At a robot arm's elbow, a toothed pulley stands still on the lower link and steers the wrist. The far pulley has 72 teeth and must turn half as far as the elbow. The belt is AT3, 9 mm wide, with up to 310 N of pull.

Heights are from the lower link's top face; angles are from its length. Round the joint stands a rim, 61 mm across and 3.8 mm high. In it lies a 55 mm bearing, whose outer ring is 42.6 mm across inside, ends at 4.0 mm and must be clamped. Eight M2.5 threads lie evenly on a 68 mm circle, the first at 0°. A 26 mm spindle turns in the middle, with a 37 mm collar up to 6 mm.

The belt's middle runs at 21.1 mm; the upper link's web is at 28 mm. That link's skirt turns round the joint at a 40 mm radius. Setting pins of 3 mm come from above at radius 26 (75° in a left arm, -105° in a right one), and from the side at 0°, height 13. 600 a year.

Half the motion at 72 teeth means 36 teeth here. Since the piece sits on the bearing anyway, it clamps the bearing too.

I turn it from 6061-T6 on both sides, then mill teeth and screw holes in one set-up. The flange is 78 mm across and 9.8 mm thick, which leaves a 1 mm labyrinth gap inside the skirt. A recess of 61.08 mm centres it on the rim. Its inner step presses on the bearing at 4.0 mm, while the flange stays 0.2 mm off the link, so the clamping force goes into the bearing. A relief behind the step clears the turning collar.

A 38 mm neck rises to 16.2 mm and serves as the belt's lower flange. The teeth are 9.8 mm high and end 2 mm under the web. The 27 mm bore clears the spindle by 0.5 mm and leaves about 2.1 mm under the grooves.

The belt's torque, 310 N × 17.2 mm = 5.3 N m, puts only 20 N on each of the eight screws. The pin holes are reamed in a jig.

CAD program (FreeCAD, mm):

```python
"""Elbow pulley. Stands still on the lower link, centred on its rim, and reaches up into the upper one."""

import math
import FreeCAD as App
import Part
from FreeCAD import Vector

UP = Vector(0, 0, 1)
DOWN = Vector(0, 0, -1)
LEFT = Vector(-1, 0, 0)
SIDES = (-1, 1)


def swung(x, y, angle):
    c, s = math.cos(math.radians(angle)), math.sin(math.radians(angle))
    return x * c - y * s, x * s + y * c


def bolt_circle(d, count, start=0):
    return [swung(d / 2, 0, start + 360 * k / count) for k in range(count)]


def level(points, z):
    return [Vector(x, y, z) for x, y in points]


CLEAR = {2.5: 2.9, 3: 3.4, 4: 4.5, 5: 5.5, 6: 6.6}
COUNTERBORE = {2.5: 5, 3: 6, 4: 8, 5: 10, 6: 11}
SUNK = 0.4  # a cap head lies this far under the face
EDGE = 0.5
SLIP = 0.02
LINK_H = 34
LINK_STEP = 42
JOINT_W = 10
JOINT_LIP = 46
ELBOW_Z = 28
ELBOW_RIM = 61
RIM_PLAY = 0.08
ELBOW_RING_T = 10
ELBOW_TOP = ELBOW_Z + JOINT_W
CLAMP_RING_R = 39
CLAMP_RING_SCREWS = bolt_circle(68, 8)
CLAMP_RING_GAP = 0.2  # under its flange, so that it clamps the narrowest bearing too
ELBOW_D = 26
RING_RELIEF = 2.5
TIMING_D, TIMING_R, TIMING_DEPTH, TIMING_POSE, TIMING_ASIDE, CROSS_PIN_Z = 3, 26, 4, 45, -15, 47
WEB_PIN = swung(TIMING_R, 0, TIMING_ASIDE)
BELT_PITCH = 3
BELT_LAND = 0.2
TOOTH_TIP = 1.5
TOOTH_H = 1.1
TOOTH_FLANK = 25
TOOTH_LEAN = math.tan(math.radians(TOOTH_FLANK))
TOOTH_ROOT = TOOTH_TIP + 2 * TOOTH_H * TOOTH_LEAN
GROOVE_D, TOOTH_ROUND = 2.04, 0.2  # a groove has the tooth's own flanks, and so no backlash; its floor is one arc for a 2 mm end mill
PULLEY_FACE = 9.8
SMALL_TEETH = 36
TEETH_TOP = 18
TEETH_Z = TEETH_TOP - PULLEY_FACE


def pitch_r(teeth):
    return teeth * BELT_PITCH / (2 * math.pi)


def tip_r(teeth):
    return pitch_r(teeth) - BELT_LAND


def groove_r(teeth):
    """The radius on which the centres of the grooves' floors lie."""
    apex = math.sqrt(tip_r(teeth) ** 2 - (TOOTH_ROOT / 2) ** 2) - TOOTH_ROOT / 2 / TOOTH_LEAN
    return apex + GROOVE_D / 2 / math.sin(math.radians(TOOTH_FLANK))


def flange_r(teeth):
    return round(tip_r(teeth)) + 2


def drill(shape, d, depth, mouths, way=DOWN):
    return shape.cut([Part.makeCylinder(d / 2, depth, mouth, way) for mouth in mouths])


def counterbore(shape, m, depth, mouths, way=DOWN):
    shape = drill(shape, CLEAR[m], depth, mouths, way)
    return drill(shape, COUNTERBORE[m], m + SUNK, mouths, way)


def bore(shape, d, depth, mouths, way=DOWN):
    """A reamed or bored hole, with its lead-in."""
    shape = drill(shape, d, depth, mouths, way)
    return shape.cut([Part.makeCone(d / 2 + EDGE, d / 2, EDGE, mouth, way) for mouth in mouths])


def layer(face, z0, z1):
    return face.translated(Vector(0, 0, z0)).extrude(UP * (z1 - z0))


def turn(*profile):
    """Revolves the outline (r, z) about z."""
    points = [Vector(r, 0, z) for r, z in profile]
    return Part.Face(Part.makePolygon(points + points[:1])).revolve(Vector(0, 0, 0), UP, 360)


def toothed(teeth):
    """A pulley's rim: the edges of its grooves are rounded, so that the belt's teeth roll in."""
    centre, tip, floor = groove_r(teeth), tip_r(teeth), GROOVE_D / 2
    across, along = swung(centre, 0, -TOOTH_FLANK)
    # how far up the flank its rounding begins
    reach = math.sqrt((tip - TOOTH_ROUND) ** 2 - (along + floor + TOOTH_ROUND) ** 2) - across

    def on_flank(length, offset):
        x, y = swung(length, offset, TOOTH_FLANK)
        return Vector(centre + x, y, 0)

    root = on_flank(0, floor)
    start = on_flank(reach, floor)
    middle = on_flank(reach, floor + TOOTH_ROUND)
    outward = Vector(middle).normalize()
    inward = (start - middle).normalize()
    crest = middle + (outward + inward).normalize() * TOOTH_ROUND
    end = outward * tip

    edges = []
    for k in range(teeth):
        def at(p, side=1, step=0):
            x, y = swung(p.x, side * p.y, 360 * (k + step) / teeth)
            return Vector(x, y, 0)

        land = at(Vector(tip, 0, 0), step=0.5)
        edges += [
            Part.Arc(at(root, -1), at(Vector(centre - floor, 0, 0)), at(root)).toShape(),
            Part.LineSegment(at(root), at(start)).toShape(),
            Part.Arc(at(start), at(crest), at(end)).toShape(),
            Part.Arc(at(end), land, at(end, -1, 1)).toShape(),
            Part.Arc(at(end, -1, 1), at(crest, -1, 1), at(start, -1, 1)).toShape(),
            Part.LineSegment(at(start, -1, 1), at(root, -1, 1)).toShape(),
        ]
    return Part.Face(Part.Wire(edges))


def clamp_ring(t, timing, *section):
    """A flange so thick on the link's top, which clamps the bearing's outer ring. It has a timing hole for each arm; section carries the outline on, down its bore and under it."""
    ring = turn((CLAMP_RING_R, CLAMP_RING_GAP), (CLAMP_RING_R, t - EDGE), (CLAMP_RING_R - EDGE, t), *section)
    ring = counterbore(ring, 2.5, t, level(CLAMP_RING_SCREWS, t))
    return bore(ring, TIMING_D + SLIP, TIMING_DEPTH, level(timing, t))


low, top, under = LINK_STEP + TEETH_Z - LINK_H, LINK_STEP + TEETH_TOP - LINK_H, ELBOW_TOP - LINK_H
inner, neck, lip, recess = ELBOW_D / 2 + 0.5, flange_r(SMALL_TEETH), JOINT_LIP / 2, (ELBOW_RIM + RIM_PLAY) / 2
part = clamp_ring(ELBOW_RING_T, [swung(*WEB_PIN, 2 * s * TIMING_POSE) for s in SIDES], (neck, ELBOW_RING_T), (neck, low), (inner, low),
                  (inner, under + RING_RELIEF), (lip, under + RING_RELIEF), (lip, under), (recess, under), (recess, CLAMP_RING_GAP))
rim = layer(toothed(SMALL_TEETH), low, top).cut(Part.makeCylinder(inner, top + 1))
part = part.fuse(rim).removeSplitter()
part = bore(part, TIMING_D + SLIP, neck, [Vector(neck, 0, CROSS_PIN_Z - LINK_H)], LEFT)

result = part
Part.show(result)
```
